- A loose piston in a dummy V8 engine. It should visibly bob as the engine turns at up to 330 rpm.
- All distances are from the crank axis, along the cylinder, which leans 45° from upright.
- Below: a round cam whose surface rises from 3.4 to 6.6 mm and back each turn. It only pushes.
- Guide: a bore in a block from 7.4 to 13.8 mm, 4.97 mm wide at the bottom and 5.1 mm at the top.
- Neighbouring cylinders are 8 mm apart.
- The roof lies 20 mm above the crank axis and a side wall 20 mm beside it, measured square to each.
- No oil, no spring. Dropped in by hand from above.
- 320,000 a year.

Nothing pulls the piston down, so gravity must. At 330 rpm the cam's 1.6 mm throw asks for an acceleration of 1.6 mm × (34.6 rad/s)² = 1.9 m/s². On a 45° slope with friction near 0.25, a free piston falls at about 5 m/s², so it follows the cam.

Acetal is chosen for low friction. The stem is a cross, 4.8 mm over its ribs: it touches the bore on four narrow edges, has at least 0.17 mm of play and avoids a thick lump of plastic.

The stem is 11 mm long, so at the bottom of the stroke the head still floats 0.6 mm above the block and the foot stays on the cam. The head is a disc, 7.2 mm across and 2 mm thick. It is the part that people see, it stops the piston falling through, and it clears its neighbour by 0.8 mm. Two mould halves form it.

The model, in build123d:

```python
"""Piston. The origin is the middle of its foot, not the crank axis; x runs up the cylinder, toward the head."""

import functools
from build123d import *

AXLE_D = 4.8
AXLE_RIB = 1.84
BUSH_D = 7.2
PISTON_LONG = 11.0
PISTON_HEAD = 2.0


@functools.cache
def cross():
    """The section of a cross axle."""
    with BuildSketch() as sketch:
        Rectangle(AXLE_D + 1, AXLE_RIB)
        Rectangle(AXLE_RIB, AXLE_D + 1)
        Circle(AXLE_D / 2, mode=Mode.INTERSECT)
    return sketch.sketch


with BuildPart() as part:
    extrude(Plane.YZ * cross(), amount=PISTON_LONG)
    with BuildSketch(Plane.YZ.offset(PISTON_LONG)):
        Circle(BUSH_D / 2)
    extrude(amount=PISTON_HEAD)

result = part.part
```
